The rear of a delivery robot draws its cooling air through an opening in the body shell, and a loudspeaker sounds through the same place. We need the piece that fills the opening.

- The shell is 2 mm black ASA, curved about an upright axis to an outside radius of 1,200 mm. The opening is 294.6 wide and 146.6 high, with 5.3 mm corners. The piece must lie flush in it.
- From the opening's middle: two 76 mm air ducts end behind it at 89 mm left and right, and a 35 mm speaker duct 34 mm below.
- Four 26 mm pads, curved like the shell's inside, stand behind the edge at 110 mm left and right, 75 below and 74 above.
- Everywhere else 3 mm closed-cell foam is glued behind the piece and 8 mm of the shell around it. It closes the seam and all holes but those in front of the ducts.
- Nothing thicker than 4 mm may pass. At least 14 % must be open in front of the ducts.
- Rain, road splash and strong sun.
- 12 a year.

The piece has to breathe, keep stones out and look like part of the shell. I make it of the same 2 mm ASA, so that it stands the same sun and grows with the shell in the heat.

Drilling hundreds of holes in a curved panel is slow. A CNC router drills them in flat sheet, and the sheet is then bent hot to the 1,200 mm radius. A laser is no choice here: it melts the edges of ASA and sets hydrogen cyanide free. Over this width the bow is only 9 mm, so the holes stay round.

The holes are 3 mm, in 23 staggered rows with 7 mm between holes and 6 mm between rows. That opens 7.07 / 42 = 17 % of the field and leaves almost 4 mm of plastic between neighbours. A plain border of about 5.5 mm is left all round, for stiffness and for the bond to the pads. The outline is 294 x 146 mm with 5 mm corners, which leaves a 0.3 mm gap to the shell.

The part in CadQuery (millimetres):

```python
"""Grille.

The origin is on the ground under the robot's middle: y forward, z up. The opening's middle is at (0, -355, 256), and the outside looks toward -y.
"""

import math
import cadquery as cq

HALF_L = 355
CROWN_R = 1200
WALL = 2
GRILLE_D, GRILLE_PITCH, GRILLE_Z, GRILLE_ROWS, GRILLE_COLUMNS = 3, (7, 6), 256, 23, 41
GRILLE_PANEL = (294, 146, 5)


def staggered(pitch, z, rows, columns):
    return [((k - (columns - 1 - row % 2) / 2) * pitch[0], z + (row - (rows - 1) / 2) * pitch[1]) for row in range(rows) for k in range(columns - row % 2)]


GRILLE = staggered(GRILLE_PITCH, GRILLE_Z, GRILLE_ROWS, GRILLE_COLUMNS)


def grille_hole(arc, z):
    """A pin square to the rear face, at arc along the crown from its middle."""
    out = cq.Vector(math.sin(arc / CROWN_R), -math.cos(arc / CROWN_R), 0)
    start = cq.Vector(0, CROWN_R - HALF_L, z) + out * (CROWN_R - 2 * WALL)
    return cq.Solid.makeCylinder(GRILLE_D / 2, 4 * WALL, start, out)


width, height, radius = GRILLE_PANEL

outline = (
    cq.Workplane("XY", origin=(0, -HALF_L, GRILLE_Z))
    .box(width, 40, height)
    .edges("|Y")
    .fillet(radius)
)

result = (
    cq.Workplane("XY", origin=(0, CROWN_R - HALF_L, GRILLE_Z))
    .circle(CROWN_R)
    .circle(CROWN_R - WALL)
    .extrude(height, both=True)
    .intersect(outline)
    .cut(cq.Compound.makeCompound([grille_hole(arc, z) for arc, z in GRILLE]))
)
```
